- Closes the oil-filled gear room on the side of a robot wrist, and steadies the outer end of a gear pin.
- Datum: the first gear's axis on the housing's flat face; x runs to the last gear, at x = 118, and z points out of the housing.
- The face has round ends of 76 mm radius at x = 0 and 56 mm at x = 112, joined by tangents. The gear room opens in it with round ends of 37 mm radius at x = 0 and x = 118, joined likewise.
- Threads: eight M6, at x = −54, y = ±33; x = 8, y = ±62; x = 66, y = ±53; x = 120, y = ±45.
- The gear pin, 12 mm across, stands 7 mm out of the face at x = 59. It puts up to 650 N sideways on the cover.
- A gauge in the housing must be reached at x = −28.2, y = −48.9, through 20 mm.
- A 0.5 mm gasket lies between.
- Knocks from sacks, dust, wash water. 200 a year.

It's a lid that also works as a bearing support, at the far end of an arm where weight counts. I sand cast it in A356, face down, and mill the sealing face and seats.

The outline follows the housing's oval. It is 13 mm thick, with 3° of draft so the pattern draws, and an 8 mm round on the outer edge so that sacks slide off.

The pin's seat is 12 mm across and 8 mm deep. With the gasket squeezed, the pin enters about 6.6 mm, so 650 N presses at roughly 10 MPa. That leaves 5 mm of metal outside and no hole for oil to escape.

Eight screws sit in 11 mm counterbores, 6 mm deep, which sinks their heads level with the surface. A 20 mm hole gives access to the gauge. Two shallow hollows, 70 mm across, lie over the first and last gears.

The part in build123d (millimetres):

```python
"""Wrist cover. z = 0 is its sealing face, which the squeezed gasket holds 0.4 off the housing's face."""

import math
from build123d import *

LEAD_IN = 0.5
CLEAR = {3: 3.4, 4: 4.5, 5: 5.5, 6: 6.6, 8: 9.0, 10: 11.0, 12: 13.5, 16: 17.5, 24: 25.0}
GAUGE_WAY = 20
CROSS_X = 118
OVAL = (76, 56, 112)  # radii of the two ends, their distance
COVER_SCREWS = [(x, s * z) for x, z in ((-54, 33), (8, 62), (66, 53), (120, 45)) for s in (1, -1)]
COVER_T = 13
COVER_ROUND = 8
COVER_SINK = 6
CAST_DRAFT, COVER_RECESS = 3, (70, 5)  # degrees; diameter and depth of the cover's hollows over the gears
A5_NOTCH = (-56.5, -51)
A5_MASTER = 60


def level(z=0.0, x=0.0, y=0.0, way=1):
    return Plane((x, y, z), (1, 0, 0), (0, 0, way))


def polar(radius, angle):
    return radius * math.cos(math.radians(angle)), radius * math.sin(math.radians(angle))


def outline(points, radius=0.0):
    """A flat face through points, its corners rounded."""
    face = Face(Wire.make_polygon(points))
    face = face if face.normal_at().Z > 0 else Face(Wire.make_polygon(points[::-1]))
    return face.fillet_2d(radius, face.vertices()) if radius else face


def egg(r0, r1, distance):
    """Two circles on x and their tangents."""
    angle = math.degrees(math.acos((r0 - r1) / distance))
    (ax, ay), (bx, by) = polar(r0, angle), polar(r1, angle)
    return Face(Wire([Edge.make_three_point_arc((ax, ay), (-r0, 0), (ax, -ay)), Edge.make_line((ax, -ay), (distance + bx, -by)),
                      Edge.make_three_point_arc((distance + bx, -by), (distance + r1, 0), (distance + bx, by)), Edge.make_line((distance + bx, by), (ax, ay))]))


def spin(profile, plane=Plane.XY, mode=Mode.ADD):
    """Feature: a half section of (radius, height) points, revolved about the plane's normal."""
    return revolve(plane.location * Plane.XZ.location * outline(profile), Axis(plane.origin, plane.z_dir), mode=mode)


def seats(plane, steps):
    """Feature: a stepped seat of (diameter, depth) under the plane, each step with its lead-in, which a third item may give."""
    profile, top = [(0, 0)], 0
    for d, depth, *lead in steps:
        wide, deep = lead[0] if lead else (LEAD_IN, LEAD_IN)
        profile += [(d / 2 + wide, -top), (d / 2, -top - deep), (d / 2, -depth)]
        top = depth
    return spin([*profile, (0, -top)], plane, Mode.SUBTRACT)


GAUGE_SPOT = [polar(A5_NOTCH[0], A5_MASTER)]
GAUGE_HOLE = (level(COVER_T, *GAUGE_SPOT[0]), [(GAUGE_WAY, COVER_T + 0.5)])
IDLER_SEAT = (level(0, CROSS_X / 2, way=-1), [(12, 8)])
COVER_HOLLOWS = [(level(0, x, way=-1), [COVER_RECESS]) for x in (0, CROSS_X)]


def cover_body(stock=0):
    """The oval dish, with so much stock on its sealing face."""
    r0, r1, distance = OVAL
    drafted = lambda z: z * math.tan(math.radians(CAST_DRAFT))
    with BuildPart() as cover:
        extrude(level(-stock).location * egg(r0 + drafted(stock), r1 + drafted(stock), distance), COVER_T + stock, dir=(0, 0, 1), taper=CAST_DRAFT)
        fillet(cover.edges().group_by(Axis.Z)[-1], COVER_ROUND)
    return cover.part


with BuildPart() as cover:
    add(cover_body())
    with Locations(level(COVER_T)), Locations(*COVER_SCREWS):
        CounterBoreHole(CLEAR[6] / 2, 5.5, COVER_SINK)
    for seat in (*COVER_HOLLOWS, IDLER_SEAT, GAUGE_HOLE):
        seats(*seat)

result = cover.part
```
